Lower half of a housing for a robot's motor driver board. Datum: the middle of the housing on the robot's deck, x forward, z up.

The board is 44 × 40 × 1.6 mm with its corners cut by 3. Its underside must sit at z 11.4, and it is screwed from above with 2.2 × 6.5 tapping screws at x −15 and 17.5, y ±17.2. Plugs are pushed into it by hand from above.

The lid is 49 × 45 with 1 mm corners and meets this part at z 8.5. Four 2.2 × 13 tapping screws, with heads 4.2 wide and 1.8 high, rise into it at (±21, ±23). M3 bolts through the deck stand at (−28.5, ±17.5) and (29.5, ±15). The underside lies flat on the deck. Two a year, used indoors.

The lid's screws enter from below, yet the housing must lie flat. So their heads sit in pockets and bear at z 3, which leaves them 1.2 mm above the deck. Those pockets, and the screw bosses that bulge from the walls above them, would want supports on a filament printer; PA12 powder needs none, and two a year will never pay for a mould.

Walls and floor are 2 mm. Four 5 mm bosses rise 2.9 mm above the rim to carry the board, and they take the push of the plugs straight down to the deck. Their pilot holes are 1.75 mm and 6.5 deep; the screws bite 4.9 mm. Four ears, 3 mm thick, take the deck bolts outside the walls, where a driver reaches them with the lid on. The front ears have gussets.

CAD program (FreeCAD, mm):

```python
"""Driver base."""

import math
import FreeCAD as App
import Part
from FreeCAD import Vector

M2_CLEAR = 2.4
M3_CLEAR = 3.4
PILOT_22 = 1.75
CASE_L = 49
CASE_W = 45
CASE_SEAM = 8.5
CASE_WALL = 2
CASE_BOSS_D = 6
CASE_BOSSES = [(x, y) for x in (-21, 21) for y in (-23, 23)]
CASE_BOSS_Z = 3
EAR_T, EAR_W, EAR_OUT = 3, 10, 8.5
CASE_EARS = [(x, side * y) for x, y in ((-28.5, 17.5), (29.5, 15)) for side in (-1, 1)]
DRIVER_CORNER = 3
DRIVER_Z = 11.4
DRIVER_BOSS_D, DRIVER_PILOT_DEPTH = 5, 6.5
DRIVER_HOLES = [(x, y) for x in (-15, 17.5) for y in (-17.2, 17.2)]
Y = Vector(0, 1, 0)
Z = Vector(0, 0, 1)


def about(size, middle=0):
    return middle - size / 2, middle + size / 2


def rod(start, way, d, length):
    return Part.makeCylinder(d / 2, length, Vector(*start), way)


def outline(*points):
    points = [Vector(*p) for p in points]
    return Part.Face(Part.makePolygon(points + points[:1]))


def block(length, width, height, z=0):
    """A box centred on the z axis, and its upright edges."""
    box = Part.makeBox(length, width, height, Vector(-length / 2, -width / 2, z))
    return box, [e for e in box.Edges if e.BoundBox.ZLength > height / 2]


def case_room():
    """The room inside the driver's housing."""
    box, corners = block(CASE_L - 2 * CASE_WALL, CASE_W - 2 * CASE_WALL, CASE_SEAM, CASE_WALL)
    room = box.makeChamfer(DRIVER_CORNER, corners)
    return room.cut([rod((x, y, CASE_WALL), Z, CASE_BOSS_D - 0.8, CASE_SEAM) for x, y in CASE_BOSSES])


box, corners = block(CASE_L, CASE_W, CASE_SEAM)
base = box.makeFillet(1, corners)
base = base.multiFuse([rod((x, y, CASE_BOSS_Z), Z, CASE_BOSS_D, CASE_SEAM - CASE_BOSS_Z) for x, y in CASE_BOSSES])
base = base.cut(case_room()).removeSplitter()

added, holes = [], []
for x, y in CASE_EARS:
    wall, out = math.copysign(CASE_L / 2 - 1, x), math.copysign(CASE_L / 2 + EAR_OUT, x)
    back = math.copysign(2, x)
    y0, y1 = about(EAR_W, y)
    ear = outline((wall, y0, 0), (out - back, y0, 0), (out, y0 + 2, 0), (out, y1 - 2, 0), (out - back, y1, 0), (wall, y1, 0))
    added.append(ear.extrude(Z * EAR_T))
    if x > 0:  # the front ears have two gussets each
        for edge in (y0 + 1.4, y1):
            gusset = outline((wall, edge, EAR_T), (out - 1.5 * back, edge, EAR_T), (wall, edge, CASE_SEAM))
            added.append(gusset.extrude(Y * -1.4))
    holes.append(rod((x, y, 0), Z, M3_CLEAR, EAR_T))
for x, y in DRIVER_HOLES:
    added.append(rod((x, y, 0), Z, DRIVER_BOSS_D, DRIVER_Z))
    holes.append(rod((x, y, DRIVER_Z), Z * -1, PILOT_22, DRIVER_PILOT_DEPTH))
for x, y in CASE_BOSSES:
    holes.append(rod((x, y, 0), Z, 4.6, CASE_BOSS_Z))
    holes.append(rod((x, y, 0), Z, M2_CLEAR, CASE_SEAM))

base = base.multiFuse(added).removeSplitter()
result = base.cut(holes).removeSplitter()
Part.show(result)
```
